Under the steel deck of a mobile robot, four identical supports hang down to take screws. Two hold the 3 mm front plate of a 45 kg battery that slides in from the side; the other two hold a 2.66 mm sheet hatch in front of it. Both plates stand upright and have M6 clearance holes 20 and 90 mm below the deck's underside, one above the other. The screws are M6 x 12 and go in level from outside. A knock may push the battery outward with 450 N, shared by its two supports. The floor is 272 mm below the deck, and nothing may hang lower than 160 mm. The place gets road dirt and wash water. The yearly need is 80.

Both duties ask for the same thing: two M6 threads in a flat upright face. One piece of 19.05 mm square S235 bar serves all four places. It is sawn to 102 mm, tapped in a jig and welded to the deck by its upper end.

The length leaves 9 mm of bar below the lower thread. The threads go right through, so a 12 mm screw finds about 9 mm of engagement behind either plate, and water can drain out.

If the battery's whole 450 N came on the two lower screws, each bar would see 225 N at 90 mm, or 20 N m. That is 18 MPa at the weld, and 20 MPa beside the upper thread, where 13 mm of width remains. The width is set by room for the thread and a broad seat for the plate, with strength to spare.

The part in build123d (millimetres):

```python
"""Hatch post. z = 0 is the floor; the deck's underside is at z = 272.06."""

from build123d import *

DECK_Z, DECK_T = 280, 7.94
STUD = 19.05
STUD_LOW = (170, 240)
STUD_SCREW_Z = (182, 252)
DOWN = (Align.CENTER, Align.CENTER, Align.MAX)


def block(x, y, z, mode=Mode.ADD):
    with Locations((sum(x) / 2, sum(y) / 2, sum(z) / 2)):
        Box(abs(x[1] - x[0]), abs(y[1] - y[0]), abs(z[1] - z[0]), mode=mode)


def facing(at, way):
    """A place on a face whose outward normal is way."""
    return Location(Plane(at, z_dir=way))


def drilled(places, d, depth):
    with Locations(*places):
        Cylinder(d / 2, depth, align=DOWN, mode=Mode.SUBTRACT)


def span(width):
    return -width / 2, width / 2


low = STUD_LOW[0]

with BuildPart() as bar:
    block(span(STUD), span(STUD), (low, DECK_Z - DECK_T))
    drilled([facing((0, STUD / 2, z), (0, 1, 0)) for z in STUD_SCREW_Z if z > low], 6, STUD)

result = bar.part
```
